Two of these run fore and aft through our survey catamaran and carry everything that sits between the hulls. Measured from the aft end, gear is fastened from above by M6 screws and hand knobs at 86, 260, 520, 675, 820, 925, 1,030, 1,138 and 1,245 mm, all on the rail's centreline. A crosswise beam closes the aft end. Three cross members 30 mm wide and 50 mm high butt against the inner side at 265, 590 and 1,110 mm. Leg mounts 50 mm high and 70 mm long are welded to the outer side at 265 and 1,030 mm. The worst load comes when the boat is lifted by its legs: the gear ahead of the fore leg then bends the rail by 60 N m at 1,030 mm. It lives in salt spray. The front end gets a push-in plug. Quantity is 24 a year.

Nine fastenings on top, welded members on both sides and one bending load call for a straight closed section. I take 50 × 30 × 2 mm box in 6061-T6, standing on edge so that its height matches the cross members and leg mounts. It is sawn square to 1,265 mm, which leaves 20 mm beyond the last fastening.

The peak moment falls exactly on a hole. With 9 mm taken out of the top wall, the modulus there is about 3,260 mm³, so 60 N m gives 18 MPa. That is low even for metal softened by welding.

A 2 mm wall is too thin for an M6 thread, so each place is a 9 mm hole for a rivet nut, drilled in a jig through the top wall only. The bottom wall stays whole. Powder coating follows the welding.

The model, in OpenSCAD:

```openscad
// Rail.

$fn = 96;

RIVET_NUT = 9;
BOX_H = 50;
BOX_W = 30;
BOX_WALL = 2;
BOX_RADIUS = 3;
RAIL_AFT = 260;
RAIL_FORE = 1525;
SIDE_KNOB_X = 780;
ARCH_KNOB_X = [346, 520];
BED_SCREW_X = 935;
COVER_SCREW_X = [1080, 1185];
YOKE_SCREW_X = 1290;
MAST_X = 1503;
MAST_KNOB_X = [-105, 2];
RAIL_NUT_X = concat(
    ARCH_KNOB_X,
    [SIDE_KNOB_X, BED_SCREW_X],
    COVER_SCREW_X,
    [YOKE_SCREW_X],
    [for (x = MAST_KNOB_X) MAST_X + x]
);
eps = 0.01;

module drill(places, diameter, depth) {
    for (place = places)
        translate(place - [0, 0, depth])
            cylinder(d = diameter, h = depth + eps);
}

module rounded_rectangle(width, height, radius) {
    offset(r = radius)
        square([width - 2 * radius, height - 2 * radius], center = true);
}

// Box section along x from 0.
module box_tube(width, height, length, wall = BOX_WALL, radius = BOX_RADIUS) {
    rotate([90, 0, 90])
        linear_extrude(length)
            difference() {
                rounded_rectangle(width, height, radius);
                rounded_rectangle(width - 2 * wall, height - 2 * wall, radius - wall);
            }
}

difference() {
    box_tube(BOX_W, BOX_H, RAIL_FORE - RAIL_AFT);
    drill([for (x = RAIL_NUT_X) [x - RAIL_AFT, 0, BOX_H / 2]], RIVET_NUT, 2 * BOX_WALL);
}
```
